To reach the battery and fuses of a robot base, a technician lifts this cover out of the deck; 1,500 are made a year. In mm from the axle's middle (x right, y forward), the deck leaves a gap between x ±101.5 up to y 72.5, with 6 mm corners, open to a rear cover at y −237; M4 threaded pillars at (±89; −160, 40) end 3 mm below the deck's top, and a laser scanner sweeps just above. A plastic duct 58 × 54 mm stands on the cover at (0, −182), with a cable passage 14 × 42 mm at x −18; a power socket, body 8.2 × 15.6 mm, comes up at x 0 with M3 threads 13 mm before and behind its centre, and a battery disconnect, 11 × 22 mm, at x 17.5 with threads at 16 mm, which is pulled with about 100 N.

This is a flat panel that has to lie flush with the deck and be light to handle. I use 3 mm aluminium, laser cut and powder coated. It weighs about 0.5 kg; steel would be 1.4 kg.

It measures 202 × 308 mm and leaves a seam of 0.5 mm to the deck. Four countersunk M4 screws hold it, so no head rises into the scanner's view. Their holes are 5 mm, a little roomy, because the pillars' places vary.

Both electrical sockets hang from the panel with their screws passing through duct and panel. One set of screws thus holds three things, and the pull on the disconnect goes into metal, not plastic. The socket openings are 0.8 mm larger than the bodies. The cable opening is 17 × 45 mm, 3 mm larger than the duct's passage, so the leads touch only plastic and never the cut edge of the sheet.

The model, in OpenSCAD:

```openscad
// Hatch. x and y run from the axle's middle; z = 0 is the floor, and the deck's top lies at z = 221.

$fn = 96;
eps = 0.01;

SIDES = [-1, 1];
CLEAR_3 = 3.4;  // ISO 273 clearance hole
SUNK = 2.24;  // ISO 10642 head, in diameters

BODY_TOP = 221;
WALL_SCREW_X = 89;
DECK_T = 3;
DECK_REAR = -236;
DECK_LOW = BODY_TOP - DECK_T;
HATCH_HALF = 101;  // it uncovers the battery, its plugs, its strap's screws and the blade fuses
HATCH_END = 72;
HATCH_SCREWS = [for (side = SIDES, y = [-160, 40]) [side * WALL_SCREW_X, y]];
DUCT_Y = -182;
RISER_X = -18;
DUCT_WAY = [14, 42];

// the 24 V outlet, an XT60 in the duct's floor
OUTLET_X = 0;
OUTLET_BODY = [8.2, 15.6];
OUTLET_SCREWS = [for (side = SIDES) [0, side * 13]];

// the battery's disconnect, an XT90 beside it
ISOLATOR_X = 17.5;
ISOLATOR_BODY = [11, 22];
ISOLATOR_SCREWS = [for (side = SIDES) [0, side * 16]];


module centred(size, radius) {
    offset(r = radius)
        square([size.x - 2 * radius, size.y - 2 * radius], center = true);
}

// A flange that runs along y from root to tip, with its free corners rounded.
module tongue(u0, u1, root, tip, radius = 3) {
    hull() {
        translate([u0, root])
            square([u1 - u0, tip - root - radius]);
        for (u = [u0 + radius, u1 - radius])
            translate([u, tip - radius])
                circle(radius);
    }
}

// A hole down from z = 0; sink is the mouth of a 90 degree countersink.
module drill(d, depth, sink = 0) {
    translate([0, 0, -depth - eps])
        cylinder(d = d, h = depth + 2 * eps);
    if (sink > 0)
        translate([0, 0, -(sink - d) / 2])
            cylinder(r1 = d / 2, r2 = sink / 2 + eps, h = (sink - d) / 2 + eps);
}

// Wider than the duct's, so that the leads rub on plastic only.
module riser_opening() {
    translate([RISER_X, DUCT_Y])
        centred(DUCT_WAY + [3, 3], 7.5);
}

module socket_openings(y) {
    for (socket = [[OUTLET_X, OUTLET_BODY], [ISOLATOR_X, ISOLATOR_BODY]])
        translate([socket[0], y])
            centred(socket[1] + [0.8, 0.8], 1);
}

// They go through duct and hatch into the nuts of the outlet and the disconnect.
socket_screws = [
    for (p = OUTLET_SCREWS) p + [OUTLET_X, DUCT_Y],
    for (p = ISOLATOR_SCREWS) p + [ISOLATOR_X, DUCT_Y]
];

module hatch() {
    difference() {
        translate([0, 0, DECK_LOW])
            linear_extrude(DECK_T)
                difference() {
                    tongue(-HATCH_HALF, HATCH_HALF, DECK_REAR, HATCH_END, 5.5);
                    riser_opening();
                    socket_openings(DUCT_Y);
                }
        for (p = HATCH_SCREWS)
            translate([p.x, p.y, BODY_TOP])
                drill(5, DECK_T, SUNK * 4);
        for (p = socket_screws)
            translate([p.x, p.y, BODY_TOP])
                drill(CLEAR_3, DECK_T);
    }
}

hatch();
```
